- Datum: the collar at the root of a moulded M12 x 1.5 spigot, 4.5 long; distances run outward along the cable.
- The nut closes a cable clamp on that spigot, by hand first and then with a spanner.
- Clamp: a ring of flexible fingers, 9.9 outside, standing on the spigot's end. Its tips, at 8.2 from the datum, must be pressed in to 9.3 across.
- A rubber sleeve, 8.4 outside when free, leaves through the nut with the cable and ends at 10.3.
- A flat metal surface runs along one side, 7.5 from the axis; the nut must turn past it.
- The cable may be tugged with 100 N. Up to about 110 °C, splashes.
- 20,000 a year.

The flat surface beside it settles the outside: 14.4 mm across, 0.3 mm clear when turning. A full 13 mm hexagon would be 15 over its corners and leave no clearance, so the corners are trimmed. The hexagon lies at the outer end, and the first 5.8 mm have 24 flutes for the fingers.

Inside, the thread is 5 mm long, a little more than the spigot. A plain bore of 10.4 passes the clamp. From 7.2 to 9 mm it narrows to 8.5, and this cone presses the tips in as the nut advances. The 8.5 hole lets the sleeve out with a light rub, as the cable spreads it to about 8.6. Overall the nut is 9.5 mm long, so the sleeve's end shows.

It is injection-moulded in PA6, which is tough enough for a wall of 1.2 mm over the thread, 0.9 under the flutes. An unscrewing core forms the thread, so nothing is cut afterwards. The mould draws off the outside freely, toward the outer end, because the twelve flutes next to the hexagon's corners run on and out through the bevel there, at 8.8 mm. If they ended at 6 mm, just past the grip, the corners would overhang them by 0.17 mm. The flats keep about 4.8 mm of width for the spanner.

The part in FreeCAD (millimetres):

```python
"""Gland nut."""

import math
import FreeCAD as App
import Part
from FreeCAD import Vector

DRAFT = 1  # outer walls of castings and mouldings
GLAND_M = 12
NUT_D, NUT_L, NUT_RIBBED, NUT_AF, NUT_RIBS, NUT_HOLE = 14.4, 9.5, 5, 13, 24, 8.5
NUT_THREAD, NUT_BORE, NUT_BORE_L, NUT_SHOULDER = 5, 10.4, 7.2, 9  # the cone between the last two closes the clamp
AXIS = Vector(0, 0, 1)


def half_section(*points):
    """The section of a round feature, from (radius, z) corners."""
    corners = [Vector(r, 0, z) for r, z in points]
    return Part.Face(Part.makePolygon(corners + corners[:1]))


def hexagon(apothem, z):
    """A hexagon about the Z axis, with flats across X."""
    radius = apothem / math.cos(math.radians(30))
    angles = [math.radians(30 + 60 * i) for i in range(6)]
    corners = [Vector(radius * math.cos(a), radius * math.sin(a), z) for a in angles]
    return Part.makePolygon(corners + corners[:1])


r, thread, bore = NUT_D / 2, GLAND_M / 2, NUT_BORE / 2

inset = (NUT_L - NUT_RIBBED) * math.tan(math.radians(DRAFT))
nut = Part.makeLoft([hexagon(NUT_AF / 2, NUT_RIBBED), hexagon(NUT_AF / 2 - inset, NUT_L)], True, True)
nut = nut.fuse(Part.makeCylinder(r + 1, NUT_RIBBED + 0.8)).removeSplitter()  # oversize, the outline trims it

outline = half_section((0, 0), (r, 0), (r - 0.1, NUT_RIBBED), (r - 0.3, NUT_L - 0.8), (r - 1.1, NUT_L), (0, NUT_L))
outline = outline.revolve(Vector(0, 0, 0), AXIS, 360)
nut = nut.common(outline.rotated(Vector(0, 0, 0), AXIS, 180 / NUT_RIBS))  # turned to put the seam in a flute

# the flutes of the grip
flute_top = 0.5 + NUT_L * math.tan(math.radians(DRAFT / 2))
flute = Part.makeCone(0.5, flute_top, NUT_L, Vector(r + 0.2, 0, 0))  # on past the hexagon's corners, which would overhang a blind end
nut = nut.cut([flute.rotated(Vector(0, 0, 0), AXIS, (i + 0.5) * 360 / NUT_RIBS) for i in range(NUT_RIBS)])

inside = half_section((0, 0), (thread + 0.1, 0), (thread, 0.1), (thread, NUT_THREAD), (bore + 0.04, NUT_THREAD), (bore, NUT_BORE_L),
                      (NUT_HOLE / 2, NUT_SHOULDER), (NUT_HOLE / 2 - 0.02, NUT_L), (0, NUT_L))
nut = nut.cut(inside.revolve(Vector(0, 0, 0), AXIS, 360))

result = nut
Part.show(result)
```
